This piece carries a toy car's wing on top of its mast. Take the mast's cross pin as datum: its 23.7 mm shank passes through the piece, which fills a 5 mm gap there between round ends that reach 20.5 mm above the datum, and twelve studs (4.5 mm across, 2.5 high, on a 32 mm circle) come in from one side to stop it turning. The wing's ring sits on a face 30 mm above the datum, centred over the gap, and has twelve blind holes of 4.7 mm, 2.8 deep, on the same circle, which must lock. A snap pin comes down through the ring; its 24.6 mm bead catches on a 24 mm bore 4.6 mm below that face, and its tip ends 9 mm below it. The wing is pressed down with 100 N on this pin's head, and may be pulled up with 10 N at a tip 99 mm to the side. 10,000 a year, for children from four.

Two joints at right angles call for a T: an upright leg 5 mm thick with a round 41 mm plate across its top. ABS is stiff enough for the thin leg, and moulding makes the piece in one shot.

The plate is 4.6 mm thick, and its bore has no lead-in at the lower edge, so the bead catches on a sharp 24 mm rim. A window 28 mm wide under the plate gives the pin's tip 0.5 mm below and 1.7 mm each side. That leaves two posts of about 6.1 × 5 mm. The 100 N press puts 1.6 MPa into them. The pull at the wing's tip is worse: 990 N mm over 51 mm³ is 19 MPa, still below yield.

Twelve studs on the plate lock the ring. They are hollow, with a 2.4 mm core, which thins the plastic where plate and leg meet. The mould parts in the leg's middle plane, and one slide forms the plate's face, studs and bore.

The part in CadQuery (millimetres):

```python
"""Bracket. A leg in the XY plane, and across its top a round, studded plate with a window under it for a pin's tip.

The cross pin's axis is Z, and +Y is up. A station is a large bore amid a circle of twelve small holes or studs."""

from math import radians, tan
import cadquery as cq

WIDTH = 41  # the plate, and the leg's round foot
LAYER = 5
BORE = 24
HOLE_CIRCLE = 32
HOLES = 12
HOLE = 4.7
STUD = 4.5  # the plate's studs, which lock the wing's ring
STUD_HEIGHT = 2.5
BLIND_DEPTH = 2.8  # how far each stud's core runs on into the plate
LEAD_IN = 0.4
EDGE = 0.4
DRAFT = 1
BORE_DRAFT = 0.75
PLATE_HEIGHT = 30  # from the leg's bore to the top of the plate
PLATE = LAYER - LEAD_IN  # a pin's bead catches on the bore's lower edge, which has no lead-in
STUD_CORE = 2.4  # the plate's studs are hollow, which cores out its junction with the leg
WINDOW = 28
WINDOW_CORNER = 0.8
LEG_TOP = 40


def lean(height, angle=DRAFT):
    """How far a drafted wall moves over its height."""
    return height * tan(radians(angle))


def bore_tool():
    """A station's large bore through one layer, with a lead-in at each mouth."""
    top, bottom = BORE / 2, BORE / 2 + lean(LAYER - 2 * LEAD_IN, BORE_DRAFT)
    return (
        cq.Workplane("XZ")
        .polyline([(0, 0), (bottom + LEAD_IN, 0), (bottom, LEAD_IN), (top, LAYER - LEAD_IN), (top + LEAD_IN, LAYER), (0, LAYER)])
        .close()
        .revolve(360, (0, 0, 0), (0, 1, 0))
    )


def hole_ring(depth):
    """A station's twelve small holes, from their mouths at z = 0 upward."""
    mouth = HOLE / 2 + lean(depth, BORE_DRAFT)
    return (
        cq.Workplane("XY")
        .polarArray(HOLE_CIRCLE / 2, 0, 360, HOLES)
        .circle(mouth)
        .extrude(depth, taper=BORE_DRAFT)
    )


def stud_ring():
    """The plate's twelve studs, standing on its top."""
    stud = (
        cq.Workplane("XZ")
        .polyline([
            (0, 0),
            (STUD / 2, 0),
            (STUD / 2 - lean(STUD_HEIGHT - LEAD_IN), STUD_HEIGHT - LEAD_IN),
            (STUD / 2 - lean(STUD_HEIGHT) - LEAD_IN, STUD_HEIGHT),
            (0, STUD_HEIGHT),
        ])
        .close()
        .revolve(360, (0, 0, 0), (0, 1, 0))
        .val()
    )
    return (
        cq.Workplane("ZX", origin=(0, PLATE_HEIGHT, 0))
        .polarArray(HOLE_CIRCLE / 2, 0, 360, HOLES)
        .eachpoint(lambda loc: stud.moved(loc), True)
    )


under = PLATE_HEIGHT - PLATE
underside = (  # draft on the underside, both ways from the leg
    cq.Workplane("YZ")
    .workplane(offset=-WIDTH)
    .polyline([
        (under - 1, -WIDTH),
        (under + lean(WIDTH, BORE_DRAFT), -WIDTH),
        (under, 0),
        (under + lean(WIDTH, BORE_DRAFT), WIDTH),
        (under - 1, WIDTH),
    ])
    .close()
    .extrude(2 * WIDTH)
)
plate = (
    cq.Workplane("XZ", origin=(0, PLATE_HEIGHT, 0))
    .circle(WIDTH / 2)
    .extrude(PLATE)
    .cut(underside)
    .edges(">Y")
    .fillet(EDGE)
)

leg = (
    cq.Workplane("XY")
    .moveTo(WIDTH / 2, 0)
    .lineTo(LEG_TOP / 2, under + 1)
    .lineTo(-LEG_TOP / 2, under + 1)
    .lineTo(-WIDTH / 2, 0)
    .threePointArc((0, -WIDTH / 2), (WIDTH / 2, 0))
    .close()
    .extrude(LAYER / 2, taper=DRAFT)
    .edges(">Z")
    .fillet(EDGE)
    .mirror("XY", union=True)
)
window = (
    cq.Workplane("XY")
    .box(WINDOW, LAYER, 2 * LAYER, centered=(True, False, True))
    .edges("|Z")
    .fillet(WINDOW_CORNER)
    .translate((0, WIDTH / 2, 0))
)
stud_cores = (
    cq.Workplane("XZ", origin=(0, PLATE_HEIGHT + STUD_HEIGHT, 0))
    .polarArray(HOLE_CIRCLE / 2, 0, 360, HOLES)
    .circle(STUD_CORE / 2)
    .extrude(STUD_HEIGHT + BLIND_DEPTH, taper=BORE_DRAFT)
)
bracket = (
    leg.cut(window)
    .cut(bore_tool().translate((0, 0, -LAYER / 2)))
    .cut(hole_ring(LAYER).translate((0, 0, -LAYER / 2)))
    .union(plate)
    .cut(bore_tool().rotate((0, 0, 0), (1, 0, 0), 90).translate((0, PLATE_HEIGHT, 0)))
    .union(stud_ring())  # studs that key the wing's ring
    .cut(stud_cores)
)

result = bracket
```
